- Closes a wheel bearing's housing on the side where the driven shaft comes out, keeps grease in and takes side thrust.
- Datum: the housing's face, z = 0, outward positive.
- Housing: bore 140 mm, round outside of 176 mm, four M8 threads on a 158 mm circle at 45° to the horizontal.
- The bearing's outer ring, 140 mm across and 122.6 mm inside at its face, ends at z = −11. It needs 0.5 mm of float.
- Shaft: 69.9 mm, turning at 18 rpm. A lip seal 70 × 90 × 10 mm runs on it.
- A grease nipple M10 × 1 must feed the space in front of the bearing.
- Thrust from the bearing: 7.5 kN.
- Dust and mill scale outside.
- 120 a year.

Everything that matters is concentric, so the cover is turned from C45 bar. A spigot of 139.9 mm centres it in the housing and reaches in 10.5 mm, which leaves the 0.5 mm of float. Its 124 mm bore leaves a ring that meets the bearing's outer ring only: 7.5 kN gives under 3 MPa.

The flange is 174 mm across, just inside the housing's outline, and 12 mm thick. That holds the 10 mm seal and a 2 mm lip in front of it. The seal goes in from the bearing's side, so the lip keeps it from being pushed out. The lip's 74 mm hole clears the shaft by 2 mm all round.

The nipple's thread sits at 54 mm radius, between seal and spigot, where it opens straight onto the bearing. Four 9 mm holes take the M8 bolts, with 1.9 kN of thrust each.

CAD program (CadQuery, mm):

```python
"""Open cover."""

import cadquery as cq

SLIDE_FIT = 0.1
LEAD_IN = 1
AXLE_D = 70
AXLE_BEARING = (80, 140, 33)
COVER_SEAL = (AXLE_D, 90, 10)
HOUSING_W = 60
BEARING_AT = 16
COVER_D = 174
COVER_T = 12
COVER_PCD = 158
COVER_SCREWS = 4
SPIGOT_BORE = 124
NIPPLE_R = 54
BEARING_FLOAT = 0.5  # between the bearing's outer ring and the spigot, which takes the thrust
SPIGOT_L = HOUSING_W - BEARING_AT - AXLE_BEARING[2] - BEARING_FLOAT
CLEAR = {3: 3.4, 4: 4.5, 5: 5.5, 6: 6.6, 8: 9, 10: 11, 12: 13.5, 20: 22}  # clearance holes


def half_section(*corners):
    """The sketch of a turned piece, from corners (diameter, z)."""
    return cq.Workplane("XZ").polyline([(d / 2, z) for d, z in corners]).close()


def make_blind_cover():
    """The flange bears on z = 0; the spigot holds the bearing's outer ring."""
    spigot, e = AXLE_BEARING[1] - SLIDE_FIT, LEAD_IN
    return (
        half_section((0, 0), (SPIGOT_BORE, 0), (SPIGOT_BORE, -SPIGOT_L), (spigot - 2 * e, -SPIGOT_L), (spigot, e - SPIGOT_L), (spigot, 0),
                     (COVER_D, 0), (COVER_D, COVER_T - 2 * e), (COVER_D - 4 * e, COVER_T), (0, COVER_T))
        .revolve(360, (0, 0), (0, 1))
        # Holes that straddle the x axis, where the nipple lies.
        .faces(">Z").workplane(origin=(0, 0, 0))
        .polarArray(COVER_PCD / 2, 180 / COVER_SCREWS, 360, COVER_SCREWS)
        .hole(CLEAR[8])
        .faces(">Z").workplane(origin=(0, 0, 0))
        .pushPoints([(-NIPPLE_R, 0)])
        .hole(10)
    )


shaft, bore, width = COVER_SEAL
seal_seat = (
    half_section((0, 0), (bore + 2 * LEAD_IN, 0), (bore, LEAD_IN), (bore, width), (shaft + 4, width), (shaft + 4, COVER_T), (0, COVER_T))
    .revolve(360, (0, 0), (0, 1))
)

result = make_blind_cover().cut(seal_seat)
```
